- Connects a customer's 10 kV cable to the top terminal of one transformer coil: 28.9 A, 36 A for evening peaks.
- Datum: the coil's centre line x = 0; floor z = 0.
- Coil end: an M10 bolt at z = 577.5 clamps the lead against a copper link, whose outer face lies on x = 314. Coils may stand a millimetre off.
- Support: an insulator's head, facing outward on x = 330, with an M10 thread at z = 740.
- Cable: one lug for M12, which may tug with 200 N in any direction.
- Earthed steel: a clamp with its outer face on x = 210, from z = 680 to 780. Bare metal must stay 120 away.
- Open indoor air up to 40 °C.
- 900 a year.

The cable's tug sizes this lead, not the current. I use half-hard copper bar of 40 x 5, bent, drilled and tinned; 28.9 / 200 = 0.14 A/mm² is next to nothing. At the bend over the insulator, 200 N on the tab's tip acts on a lever of 65: 200 x 65 / 167 mm³ = 78 MPa.

From the coil terminal the bar rises, steps out by 16 between z = 605 and 663, and lies flat on the insulator's head. Its inner face is then on x = 330, exactly 120 from the clamp. The insulator's bolt sits 19 below the top run, so the tug goes into the insulator and hardly reaches the coil's terminal.

Above it the bar turns outward and then 45° down into the tab. The lug's face looks up and out, where a spanner reaches it, and the cable leads away from the clamp. The tab's hole is 13, 16 from the end. The two M10 holes are 12, to take up the coil's position.

CAD program (OpenSCAD, mm):

```openscad
// HV lead.

$fn = 96;

TUBE_W = 50;
CLAMP_X = 185;
CLAMP_OUT = CLAMP_X + TUBE_W / 2;
COIL_Z0 = 230;
COIL_H = 385;
COIL_ZM = COIL_Z0 + COIL_H / 2;
FACE_X = 300;
BOSS_H = 7;
INSERT_PROUD = 1;  // the copper link bears on the coil's brass terminal, not on its resin
BOSS_X = FACE_X + BOSS_H + INSERT_PROUD;
TOP_TERMINAL_Z = COIL_ZM + 155;  // bare metal there stays over 120 from the clamp
BAR_EDGE = 1;  // drawn copper bar has round edges
HV_POST_L = 120;
HV_POST_Z = 740;
LEAD_W = 40;  // 200 N on the tab's tip: 78 MPa
LEAD_T = 5;
LEAD_R = 6;
LINK_T = 6;
LINK_HOLE = 12;  // for M10, with room for where the coils come to stand
TAB_Z = 759;  // for a cable lug M12
TAB_X = 368;
TAB_L = 38;
TAB_ANGLE = 45;
TAB_HOLE = 13;
TAB_END = 16;
LEAD_END = 15;
LEAD_KNEE_ZS = [605, 663];

EDGE_STEPS = 8;  // facets of each round edge
eps = 0.1;

function heading(a, b) = atan2(b[1] - a[1], b[0] - a[0]);
function along(h) = [cos(h), sin(h)];
function across(h) = [-sin(h), cos(h)];

// Stations [point, heading] of the arc that rounds the corner p between two headings.
function bend(p, h0, h1, radius) =
    let (turn = h1 - h0,
         side = sign(turn),
         steps = ceil(abs(turn) * $fn / 360),
         start = p - along(h0) * radius * tan(abs(turn) / 2),
         centre = start + across(h0) * side * radius)
    [for (i = [0 : steps])
        let (h = h0 + turn * i / steps)
        [centre - across(h) * side * radius, h]];

// Section of a flat bar with round edges: [across the thickness, across the width].
function bar_section(width, thickness, edge) =
    [for (q = [0 : 3], i = [0 : EDGE_STEPS])
        let (a = 90 * (q + i / EDGE_STEPS),
             sx = (q == 0 || q == 3) ? 1 : -1,
             sy = q < 2 ? 1 : -1)
        [sx * (thickness / 2 - edge) + edge * cos(a),
         sy * (width / 2 - edge) + edge * sin(a)]];

// Round-edged flat bar, bent along a centre line in the xz plane with that inner radius.
module bent_bar(line, width, thickness, radius, edge = BAR_EDGE) {
    last = len(line) - 1;
    stations = concat(
        [[line[0], heading(line[0], line[1])]],
        [for (i = [1 : last - 1])
            each bend(line[i], heading(line[i - 1], line[i]),
                      heading(line[i], line[i + 1]), radius + thickness / 2)],
        [[line[last], heading(line[last - 1], line[last])]]);
    section = bar_section(width, thickness, edge);
    n = len(section);
    m = len(stations);
    end = (m - 1) * n;

    polyhedron(
        points = [for (s = stations, c = section)
            let (p = s[0] + across(s[1]) * c[0])
            [p[0], c[1], p[1]]],
        faces = concat(
            [for (j = [1 : n - 2]) [0, j + 1, j]],  // the cropped ends stay square
            [for (j = [1 : n - 2]) [end, end + j, end + j + 1]],
            [for (i = [0 : m - 2], j = [0 : n - 1])
                let (k = (j + 1) % n)
                each [[i * n + j, i * n + k, (i + 1) * n + k],
                      [i * n + j, (i + 1) * n + k, (i + 1) * n + j]]]),
        convexity = 6);
}

LEAD_X0 = BOSS_X + LINK_T + LEAD_T / 2;
LEAD_X1 = CLAMP_OUT + HV_POST_L + LEAD_T / 2;
TAB_WAY = along(-TAB_ANGLE);
TAB_TIP = [TAB_X, TAB_Z] + TAB_WAY * TAB_L;
TAB_AT = TAB_TIP - TAB_WAY * TAB_END;
HV_LEAD_LINE = [  // x, z
    [LEAD_X0, TOP_TERMINAL_Z - LEAD_END],
    [LEAD_X0, LEAD_KNEE_ZS[0]],
    [LEAD_X1, LEAD_KNEE_ZS[1]],
    [LEAD_X1, TAB_Z],
    [TAB_X, TAB_Z],
    TAB_TIP
];
HV_LEAD_HOLES = [  // diameter, middle (x, z), tilt of the axis from z towards x
    [LINK_HOLE, [LEAD_X0, TOP_TERMINAL_Z], 90],
    [LINK_HOLE, [LEAD_X1, HV_POST_Z], 90],
    [TAB_HOLE, TAB_AT, TAB_ANGLE]
];

difference() {
    bent_bar(HV_LEAD_LINE, LEAD_W, LEAD_T, LEAD_R);
    for (hole = HV_LEAD_HOLES)
        translate([hole[1][0], 0, hole[1][1]])
            rotate([0, hole[2], 0])
                cylinder(d = hole[0], h = LEAD_T + 2 * eps, center = true);
}
```
